An encoder with its own bearings is clamped on a motor shaft, and its body has to be kept from turning without being forced out of line. As the motor warms, the shaft moves about 0.1 mm along its axis. The body's front face, 40 mm across, has two M3 threads at radius 15.5, above and below the shaft. The motor's end shield has two M3 threads at radius 28.5, left and right, on bosses whose faces lie in the same plane but for this part's thickness. Around them there is 4 mm of free depth in front. The encoder reads 20 bits a turn, so any give in rotation is an error. 10,000 a year.

Stiff in rotation and soft along the axis describes a flat sheet loaded in its own plane one way and across it the other. The part is a ring of hard 301 stainless, 0.3 mm thick, stamped in one piece; there is no joint in it to wear or rattle.

The ring runs from radius 21 to 24.5, outside the encoder's 40 mm face, so all of it is free to flex. Two tabs inward reach the body's screws and two outward the shield's. They stand a quarter turn apart, which leaves four arcs of ring to bend between them.

The outer tabs are 7 mm wide and the inner ones 6, with 3.4 mm holes. Radii of 1 mm at their roots keep the repeated bending away from sharp corners.

CAD program (build123d, mm):

```python
"""Encoder spring plate. A thin ring: stiff against turning, soft along the axis."""

from math import hypot
from build123d import *

CLEAR = {2: 2.2, 3: 3.4, 4: 4.5, 5: 5.5}
LEAF_T, LEAF_IN, LEAF_OUT, LEAF_TAB_W, LEAF_INNER_R, LEAF_OUTER_R = 0.3, 21, 24.5, 7, 15.5, 28.5
LEAF_INNER = [(0, LEAF_INNER_R), (0, -LEAF_INNER_R)]
LEAF_OUTER = [(LEAF_OUTER_R, 0), (-LEAF_OUTER_R, 0)]

with BuildPart() as plate:
    with BuildSketch() as blank:
        Circle(LEAF_OUT)
        SlotCenterToCenter(2 * LEAF_OUTER_R, LEAF_TAB_W)
        Circle(LEAF_IN, mode=Mode.SUBTRACT)
        with PolarLocations((LEAF_INNER_R + LEAF_IN - 1) / 2 + 0.5, 2, 90):
            SlotCenterToCenter(LEAF_IN - LEAF_INNER_R, LEAF_TAB_W - 1)
        roots = [v for v in blank.vertices() if abs(v.Y) > 1 and round(hypot(v.X, v.Y), 2) in (LEAF_IN, LEAF_OUT)]
        fillet(roots, 1)
        with Locations(LEAF_INNER + LEAF_OUTER):
            Circle(CLEAR[3] / 2, mode=Mode.SUBTRACT)
    extrude(amount=LEAF_T)

result = plate.part
```
